Needed: the upper half of a slide-in water tank, 60,000 a year. It closes the tank airtight and carries the latch that holds it in the robot.

Datum: floor, midway between the drive wheels; y forward, z up.
- The ABS lower half ends at z = 27, 219.8 mm wide and up to 40 mm deep behind y = −110, in a 1.2 mm tongue set 1 mm in from the outside, with a 0.3 mm welding ridge on top.
- The robot's bay is 220.9 mm wide at the top, with its ceiling at z = 45.1. A notch for the latch, 53.8 mm wide, rises to z = 50.2.
- The latch is 52 mm wide and turns 9° on a 2 mm grooved pin, knurled at one end, at y = −121, z = 47.3. At rest the lower front corners of its side walls lie at y = −127, z = 41. Its hub is 21.4 mm wide. At rest its tail stops at z = 44.8; pressed, its rear lip reaches z = 36.6.
- Its spring, 6 mm across, stands at y = −137 between z = 36.6 and 45.7 and pushes with 6 to 9 N.
- A silicone plug at x = 62, y = −126 has a 12.5 mm neck, 2.1 mm long, and a head 1.5 mm thick and 17 mm across, with a 7 mm wide tab that reaches x = 47.

The lower half brings a tongue with a welding ridge, so this half is moulded in ABS with a matching groove. Walls and top are 1.8 mm thick, but the shallow dip in the rear wall below the latch leaves 1.3 mm.

The top lies at z = 44.8 before the welding, and gives the latch's tail its stop. As the ridge melts down, cover and latch sink by 0.3 mm, which leaves 0.6 mm under the bay's ceiling. A recess with its floor at z = 36.6 takes the latch. That floor seats the spring round a 3.6 mm peg and stops the pressed lip, so no extra stop is needed. As the latch turns, the lower front corners of its side walls swing forward, to y = −125.94 at 9°. The recess's front wall stands at y = −125.75 there and clears them by 0.19 mm; 0.3 mm further back, it would jam them at about 8°, before the lip reaches the floor. The recess is closed below by a 1.8 mm wall, because the water space must stay airtight.

Two ears, 3 mm thick, stand 22 mm apart on either side of the hub. Their 1.988 mm holes take the pin, whose knurled end grips in one of them; side slides form them.

The filler is a 12 mm hole, 0.5 mm smaller than the plug's neck. The material round it is 2 mm thick to suit the neck's length. The seat is sunk 1.8 mm, so the plug's head stays below the top as the tank slides in.

The model, in build123d:

```python
"""Tank cover. It stands on the energy director, as before the welding"""

import math
from functools import cache
from build123d import *

WALL = 2
DRAFT = 0.6
ROOT_R = 1
SHOW_R = 0.5
PIN_TIGHT = 1.988
HALF, SIDE_R, CORNER_R = 150, 250, 110
CORNER = (math.sqrt(2 * (SIDE_R - CORNER_R) ** 2 - (SIDE_R - HALF) ** 2) - (SIDE_R - HALF)) / 2
HEIGHT = 57
TANK_HALF, TANK_FRONT, TANK_SEAM, TANK_TOP, TANK_WALL = 110, -110, 27, 44.8, 1.8
TONGUE, WELD = 1.2, 0.3  # the seam's tongue, and the energy director on it, which melts down in the welding
SUMP_HALF = 80
FILLER = (62, -126)
LATCH_HALF = 26
LATCH_Y = -121
LATCH_Z = 47.3
LATCH_FLOOR = 36.6
LATCH_SPRING_Y = -137
LATCH_RIB_X, LATCH_DIP = 15, 31.5  # the ribs under the latch, and the lower edge of the dip below it


def both(places):
    """The places and their mirror images on the left."""
    return [(side * x, y) for x, y in places for side in (1, -1)]


def polar(r, angle, centre=(0, 0)):
    return centre[0] + r * math.cos(math.radians(angle)), centre[1] + r * math.sin(math.radians(angle))


def shape(*corners):
    """A polygon; a third number rounds that corner."""
    turning = sum(a[0] * b[1] - a[1] * b[0] for a, b in zip(corners, corners[1:] + corners[:1]))
    with BuildSketch() as sketch:
        Polygon(*[c[:2] for c in corners[::1 if turning > 0 else -1]], align=None)
        for corner in corners:
            if len(corner) > 2 and corner[2]:
                fillet(sketch.vertices().sort_by_distance((*corner[:2], 0))[0], corner[2])
    return sketch.sketch


def rect(x0, x1, y0, y1, r=0):
    return shape((x0, y0, r), (x1, y0, r), (x1, y1, r), (x0, y1, r))


def rects(w, h, places=((0, 0),), r=0):
    with BuildSketch() as sketch, Locations(*places):
        RectangleRounded(w, h, r) if r else Rectangle(w, h)
    return sketch.sketch


def discs(d, places=((0, 0),)):
    with BuildSketch() as sketch, Locations(*places):
        Circle(d / 2)
    return sketch.sketch


def slots(length, width, places=((0, 0),), angle=0):
    with BuildSketch() as sketch, Locations(*places):
        SlotOverall(length, width, rotation=angle)
    return sketch.sketch


@cache
def outline(inset):
    """The robot's plan, set in."""
    joint = polar(SIDE_R - inset, math.degrees(math.atan2(CORNER, CORNER + SIDE_R - HALF)), (HALF - SIDE_R, 0))
    with BuildSketch() as sketch:
        with BuildLine():
            for quarter in range(4):
                at = lambda x, y: Vector(x, y).rotate(Axis.Z, 90 * quarter)
                RadiusArc(at(joint[0], -joint[1]), at(*joint), inset - SIDE_R)
                RadiusArc(at(*joint), at(joint[1], joint[0]), inset - CORNER_R)
        make_face()
    return sketch.sketch


def prism(sketch, z0, z1, draft=DRAFT, on=Plane.XY):
    """The sketch at z0, extruded to z1; it narrows on the way by the draft."""
    solids = extrude(sketch.faces(), amount=abs(z1 - z0), dir=(0, 0, 1), taper=draft, mode=Mode.PRIVATE).solids()
    return [(s if z1 > z0 else s.mirror(Plane.XY)).moved(on.location * Pos(0, 0, z0)) for s in solids]


def pad(sketch, z0, z1, draft=DRAFT, on=Plane.XY):
    add(prism(sketch, z0, z1, draft, on))


def pocket(sketch, z0, z1, draft=DRAFT, on=Plane.XY):
    add(prism(sketch, z0, z1, draft, on), mode=Mode.SUBTRACT)


def edges_at(solid, z):
    return [edge for edge in solid.edges() if all(abs((edge @ t).Z - z) < 0.001 for t in (0, 0.5, 1))]


def capped(sketch, z0, z1, r=ROOT_R, draft=DRAFT):
    """A prism whose edges are rounded at its end z1."""
    return [solid.fillet(r, edges_at(solid, z1)) for solid in prism(sketch, z0, z1, draft)]


def footed(sketch, z0, z1, r=ROOT_R, floor=None, on=Plane.XY):
    """A prism that is rounded into the face that it stands on: at z0, or at floor if it starts behind that face."""
    floor, feet = z0 if floor is None else floor, []
    slab = prism(rects(4 * HALF, 4 * HALF), floor, floor - math.copysign(HEIGHT, z1 - z0), 0)[0]
    for solid in prism(sketch, z0, z1):
        whole = solid.fuse(slab).solid()
        feet += whole.fillet(r, [edge for edge in edges_at(whole, floor) if edge.length < 3 * HALF]).cut(slab).solids()
    return [foot.moved(on.location) for foot in feet]


ALONG_X = Plane.YZ  # sketches in (y, z)
SIDES = (1, -1)


def tank_plan(inset, stock=0):
    return outline(inset) & rect(-TANK_HALF + inset, TANK_HALF - inset, -170, TANK_FRONT - inset + stock)


def rounded(plan):
    """A plan of the tank's inside, with round corners."""
    return plan.face().fillet_2d(ROOT_R + 0.4, [v for v in plan.vertices() if abs(v.X) > SUMP_HALF - 4])


@cache
def tank_recesses():
    """For the latch, whose side walls swing forward as it is pressed, and for the plug's head."""
    return [*capped(rect(-LATCH_HALF - 0.6, LATCH_HALF + 0.6, -170, LATCH_Y - 4.7), TANK_TOP + 0.2, LATCH_FLOOR, SHOW_R), *prism(slots(29, 19, [(FILLER[0] - 5, FILLER[1])]), TANK_TOP + 0.2, TANK_TOP - 1.8)]


seam, ceiling = TANK_SEAM + WELD, TANK_TOP - TANK_WALL
room = capped(rounded(tank_plan(TANK_WALL + 0.1)), seam, ceiling, draft=1)
latch_box = footed(rect(-LATCH_HALF - 2.4, LATCH_HALF + 2.4, -170, LATCH_Y - 2.9, WALL), TANK_TOP - 1, LATCH_FLOOR - TANK_WALL, floor=ceiling)
with BuildPart() as cover:
    pad(tank_plan(0.1), seam, TANK_TOP)
    pocket(tank_plan(1.05), seam, seam + TONGUE, 0)
    add(room, mode=Mode.SUBTRACT)
    add(Part(latch_box) & Part(prism(outline(1.2), TANK_TOP - 1, seam)))
    pad(slots(32.6, 22.6, [(FILLER[0] - 5, FILLER[1])]), TANK_TOP - 1, TANK_TOP - 3.8)
    add(tank_recesses(), mode=Mode.SUBTRACT)
    # the dip below the latch, and the two ribs under it
    pocket(rect(-LATCH_HALF - 0.5, LATCH_HALF + 0.5, -170, -140) - outline(0.7), LATCH_FLOOR, LATCH_DIP)
    add(footed(rects(1.6, 19.3, both([(LATCH_RIB_X, LATCH_Y - 14.05)])), LATCH_FLOOR, LATCH_FLOOR + 3.8, SHOW_R))
    pocket(discs(12, [FILLER]), TANK_TOP, TANK_TOP - 4, 0)
    # ears for the latch's pin and a peg for its spring
    ear = shape((LATCH_Y - 3.2, TANK_TOP), (LATCH_Y + 3.2, TANK_TOP), (LATCH_Y + 2.7, LATCH_Z + 2.7, 2.5), (LATCH_Y - 2.7, LATCH_Z + 2.7, 2.5)) - discs(PIN_TIGHT, [(LATCH_Y, LATCH_Z)])
    for side in SIDES:
        pad(ear, side * 11, side * 14, 0, ALONG_X)
    pad(discs(3.6, [(0, LATCH_SPRING_Y)]), LATCH_FLOOR, LATCH_FLOOR + 2, 5)

result = cover.part
```
